Design the padding inside the shoulder strap of a load-carrying suit. It spreads the strap's pull over the shoulder and down the front of the chest.

- From its rear end the way is 45 mm straight, then 85° over the shoulder at a radius of 120 mm on the body side. Then come 100 mm straight, 28° at 220 mm, and at least 50 mm straight for a strap lock.
- A 25 mm wide loop holds the rear end; a 20 mm wide webbing tab is sewn on at the lower end.
- Cloth 1 mm thick covers both faces, and binding tape runs round the edge.
- Pull along the strap: 150 N when drawn tight. Keep the pressure on the shoulder under 35 kPa.
- It is worn all day, with sweat.
- Yearly need: 4,000.

A strap pulled round a shoulder presses with its tension over radius times width. At 150 N and 120 mm, the 20 mm webbing alone would give 62 kPa. A pad 40 mm wide gives 31 kPa, which meets the limit and is wide enough for both the loop and the tab.

The foam is 10 mm thick, a strip about 500 mm long cut flat on a steel-rule die. Its bends are wide compared with its thickness, so it is laid round the shoulder and needs no moulding. The last straight is 60 mm, which leaves room for the lock's tab.

The lower corners are rounded to 14 mm and the rear ones to 7 mm, so the binding tape runs round them without a fold. The same blank serves left and right.

The model, in build123d:

```python
"""Shoulder foam."""

import math
from build123d import *

LUMBAR_H = 180
BACK_LEAN = 6
CHEST_H = 345
HUB_LEAN = 9
PADDLE_DEPTH = 16
BACKING_T = 1.5
SHOE_R = 20
WEB_T = 1.5
CLOTH_T = 1
LAP_GAP = 0.1
EYE_R, EYE_DIVE = 2, 50  # a strap's loop round a bar, and how steeply it returns to the strap
BAR_IN = 1.3  # how far a bar reaches past the start of the loop's turn
BIND_T = 0.5
HEM = 15  # the folded end that keeps a tail from running out of its lock or buckle
PAD_W, PAD_FOAM, PAD_NOSE = 40, 10, 14
PAD_TOP, PAD_RISE, PAD_ROLL, PAD_GAP = (86, 589.5), 5, 2.5, 9
PAD_WAY = [(45, -85, 120), (100, -28, 220)]  # straight, bend, radius: over the shoulder and round the chest
PAD_END = 60
BELT_H, BELT_W, BELT_T = 85, 82, 2
BELT_BACK, BELT_TURN = 56, 25  # it runs straight so far out, and turns so far round the shoe
BELT_WAY = [(72.5, 90 - BELT_TURN, 70), (31, 50, 79), (22, 40, 79)]  # straight, bend, radius: from the shoe round to the front
BELT_GAP = 126  # between its front ends, which meet at a girth of 750
STIFFENER_T = 1.5
LOCK_BAR = 4
POUCH_X, POUCH_OUT, POUCH_BACK, POUCH_H, POUCH_R = (72, 169), 34, 22, 58, 1.5  # its ends, and how far its front and its back corner lie from the belt's front
POUCH_SEAM, POUCH_STEP = 18, (101, 11)  # it lies on so many degrees of the belt's last bend, then steps out, so that the buckle can run in under its nose


def sin(degrees):
    return math.sin(math.radians(degrees))


def cos(degrees):
    return math.cos(math.radians(degrees))


def tan(degrees):
    return math.tan(math.radians(degrees))


def rounded(corners, close=True):
    """A wire through corners (x, y, radius), each rounded."""
    points, edges, ends = [Vector(x, y) for x, y, _ in corners], [], []
    for k, (here, (_, _, radius)) in enumerate(zip(points, corners)):
        back, ahead = (points[k - 1] - here).normalized(), (points[(k + 1) % len(points)] - here).normalized()
        half = back.get_angle(ahead) / 2
        reach = radius / tan(half) if radius else 0
        ends.append((here + back * reach, here + (back + ahead).normalized() * (radius / sin(half) - radius) if radius else None, here + ahead * reach))
    for k, (first, middle, last) in enumerate(ends):
        if (k or close) and (first - ends[k - 1][2]).length > 1e-6:
            edges.append(Edge.make_line(ends[k - 1][2], first))
        if middle is not None:
            edges.append(Edge.make_three_point_arc(first, middle, last))
    return Wire(edges)


def looking_up(wire):
    face = Face(wire)
    return face if face.normal_at().Z > 0 else -face


def outline(corners):
    """A face, looking up, within rounded corners."""
    return looking_up(rounded(corners))


def frame(origin, along, normal):
    return Location(Plane(origin, x_dir=along, z_dir=normal))


class Route:
    """The way of a strip of cloth, in straights and bends. At each place x runs along the strip's middle and z is its normal; a positive bend turns toward z."""

    def __init__(self, start, thick, width):
        self.start, self.here, self.thick, self.width = start, start, thick, width
        self.length, self.moves, self.bends, self.flats, self.shape = 0, [], [], [], None

    def allowance(self, angle, radius):
        return math.radians(abs(angle)) * (radius + self.thick / 2)

    def through(self, angle, radius, skew):
        """From the start of a bend to its end; a skew bend is a piece of a helix."""
        centre = math.copysign(radius + self.thick / 2, angle)
        return Rot(Z=skew) * Pos(0, -self.allowance(angle, radius) * tan(skew), centre) * Rot(Y=-angle) * Pos(Z=-centre) * Rot(Z=-skew)

    def run(self, length):
        self.moves.append((length,))
        self.flats.append(self.here)
        self.here, self.length = self.here * Pos(X=length), self.length + length
        return self

    def bend(self, angle, radius, skew=0):
        self.moves.append((angle, radius, skew))
        self.bends.append((self.here, self.length, angle, radius, skew))
        self.here, self.length = self.here * self.through(angle, radius, skew), self.length + self.allowance(angle, radius) / cos(skew)
        return self

    def follow(self, way):
        for straight, *bend in way:
            self.run(straight).bend(*bend)
        return self

    def until(self, plane, after=Location()):
        """Runs straight until the strip's middle lies in the plane, or will do so after a further move."""
        return self.run((plane.origin - (self.here * after).position).dot(plane.z_dir) / Plane(self.here).x_dir.dot(plane.z_dir))

    def onto(self, plane, radius):
        """Runs straight, then bends so as to lie in the plane, facing its way."""
        now = Plane(self.here)
        x, y, z = (plane.z_dir.dot(v) for v in (now.x_dir, now.y_dir, now.z_dir))
        skew = round(math.degrees(math.atan(y / x)), 6)
        angle = math.degrees(math.atan2(-x * cos(skew) - y * sin(skew), z))
        return self.until(plane, self.through(angle, radius, skew)).bend(angle, radius, skew)

    def eye(self, bar, lap, way=1):
        """Turns back round a bar of that width, on the side of z or (way -1) the other, and laps onto itself."""
        onto = Plane(self.here * Pos(Z=way * (self.thick + LAP_GAP)) * Rot(Y=180))
        self.bend(way * 180, max(EYE_R, self.thick)).run(bar).bend(way * EYE_DIVE, self.thick)
        return self.onto(onto, self.thick).run(lap)

    def hem(self, way=-1):
        """Folds the end back and stitches it down."""
        return self.eye(LOCK_BAR - BAR_IN, HEM, way)

    def back_round(self, bend):
        """As a tail that lies on its own strap, runs back to one of the strap's bends and follows it."""
        place, _, angle, radius, skew = bend
        self.until(Plane(place * self.through(angle, radius, skew) * Rot(Z=skew) * Rot(Y=90)))
        return self.bend(-angle, radius - math.copysign(self.thick + LAP_GAP, angle), -skew)

    def turned(self):
        """The same strip from its other end, to be carried on past its start."""
        other = Route(self.here * Rot(Z=180), self.thick, self.width)
        for move in reversed(self.moves):
            other.run(*move) if len(move) == 1 else other.bend(*move)
        return other

    def layer(self, under, thick, width=None):
        """A further layer along the same way, whose nearer face lies so far from this one's middle."""
        off = under + math.copysign(thick / 2, under)
        other = Route(self.start * Pos(Z=off), thick, width or self.width)
        for move in self.moves:
            other.run(*move) if len(move) == 1 else other.bend(move[0], move[1] + (self.thick - thick) / 2 - math.copysign(1, move[0]) * off, move[2])
        return other

    def cut(self, corners):
        """Gives the strip an outline of its own in the flat."""
        self.shape = corners
        return self

    def nosed(self, first, last):
        """Rounds the strip's first and last end."""
        half = self.width / 2
        return self.cut([(0, -half, first), (self.length, -half, last), (self.length, half, last), (0, half, first)])

    def blank(self):
        """The corners (x, y, radius) of the flat blank."""
        return self.shape or [(x, y * self.width / 2, 0) for x, y in ((0, -1), (self.length, -1), (self.length, 1), (0, 1))]


def folded(route, side=1, grow=0, faces=None):
    """The flat blank folded along its route from the origin: each flat is extruded, each bend revolved or lofted. Side -1 gives its mirror image.
    The blank may be grown all round, and its two faces may lie at other heights over the route."""
    blank, home = outline(route.blank()), route.start.inverse()
    if grow:
        blank = Face(blank.outer_wire().offset_2d(grow))
    low, high = blank.bounding_box().min.Y - 0.1, blank.bounding_box().max.Y + 0.1
    under, over = faces or (-route.thick / 2, route.thick / 2)

    def crease(at, skew):
        return [Vector(at - y * tan(skew), y) for y in (low, high)]

    def section(place, at, skew):
        a, b = (v.center() for v in blank.intersect(Edge.make_line(*crease(at, skew))).vertices().sort_by(Axis.Y))
        return home * place * Pos(X=-at) * Face(Wire.make_polygon([end + Vector(0, 0, z) for end, z in ((a, under), (b, under), (b, over), (a, over))]))

    with BuildPart() as strip:
        behind = crease(-1, 0)
        for place, at, angle, radius, skew in [*route.bends, (route.here, route.length, 0, 0, 0)]:
            with BuildSketch(home * place * Pos(-at, 0, under)) as flat:
                add(blank)
                Polygon(behind[0], *crease(at + (not angle), skew), behind[1], align=None, mode=Mode.INTERSECT)
            extrude(flat.sketch, over - under)
            if angle:
                span, steps = route.allowance(angle, radius) / cos(skew), max(4, round(abs(angle) / 4), round(radius / 40))
                behind = crease(at + span, skew)
                first, last = section(place, at, skew), section(place * route.through(angle, radius, skew), at + span, skew)
                if skew or abs(first.area - last.area) > 1e-4:
                    loft([section(place * route.through(angle * k / steps, radius, skew), at + span * k / steps, skew) for k in range(steps + 1)])
                else:
                    centre = Plane(home * place * Pos(Z=math.copysign(radius + route.thick / 2, angle)))
                    revolve(first, Axis(centre.origin, centre.y_dir * -math.copysign(1, angle)), abs(angle))
    return strip.part if side > 0 else mirror(strip.part, Plane.XZ)


CHEST_Y = -(CHEST_H - LUMBAR_H) * tan(BACK_LEAN)


def on_hub(x, height):
    """A place on the rear face of the hub and branches: y runs up the plate, z out behind."""
    return frame((x, CHEST_Y + (height - CHEST_H) * tan(HUB_LEAN), height), (1, 0, 0), (0, -cos(HUB_LEAN), sin(HUB_LEAN)))


PADDLE_BOX = PADDLE_DEPTH + BACKING_T
FRONT_END = Plane.YZ.offset(BELT_GAP / 2)
BELT_MIDDLE = frame((0, PADDLE_BOX + BELT_T / 2, BELT_H), (1, 0, 0), (0, 1, 0))
BELT_ROUND = [(BELT_BACK, BELT_TURN, SHOE_R + BIND_T + STIFFENER_T), *BELT_WAY]
belt_side = Route(BELT_MIDDLE, BELT_T, BELT_W).follow(BELT_ROUND).until(FRONT_END)
PAD_ROOT = Pos(on_hub(*PAD_TOP).position) * Rot(Y=-PAD_ROLL) * frame((0, 0, 0), (0, cos(PAD_RISE), sin(PAD_RISE)), (0, -sin(PAD_RISE), cos(PAD_RISE)))
pad_foam = Route(PAD_ROOT * Pos(X=PAD_GAP), PAD_FOAM, PAD_W).follow(PAD_WAY).run(PAD_END)
pad_cover, pad_lining = pad_foam.layer(PAD_FOAM / 2, CLOTH_T), pad_foam.layer(-PAD_FOAM / 2, CLOTH_T)
FRONT_Y = belt_side.here.position.Y
pouch = Route(belt_side.flats[3] * Pos(Z=-(BELT_T + CLOTH_T) / 2 - WEB_T) * Rot(X=180), CLOTH_T, POUCH_H).run(BELT_WAY[-1][0]).bend(-POUCH_SEAM, BELT_WAY[-1][2] + BELT_T + WEB_T)
for x, y, normal in ((POUCH_STEP[0], 0, (1, 0, 0)), (0, POUCH_STEP[1], (0, 1, 0)), (POUCH_X[0], 0, (1, 0, 0)), (0, POUCH_OUT, (0, -1, 0)), (POUCH_X[1], 0, (-1, 0, 0)), (0, -POUCH_BACK, (0, 1, 0))):
    pouch.onto(Plane((x, FRONT_Y + y, 0), z_dir=normal), POUCH_R)
pouch.onto(Plane(pouch.start * Pos(Z=CLOTH_T + LAP_GAP)), POUCH_R).run(HEM)
for layer in (pad_cover, pad_foam, pad_lining):
    layer.nosed(PAD_NOSE / 2, PAD_NOSE)

result = folded(pad_foam)
```
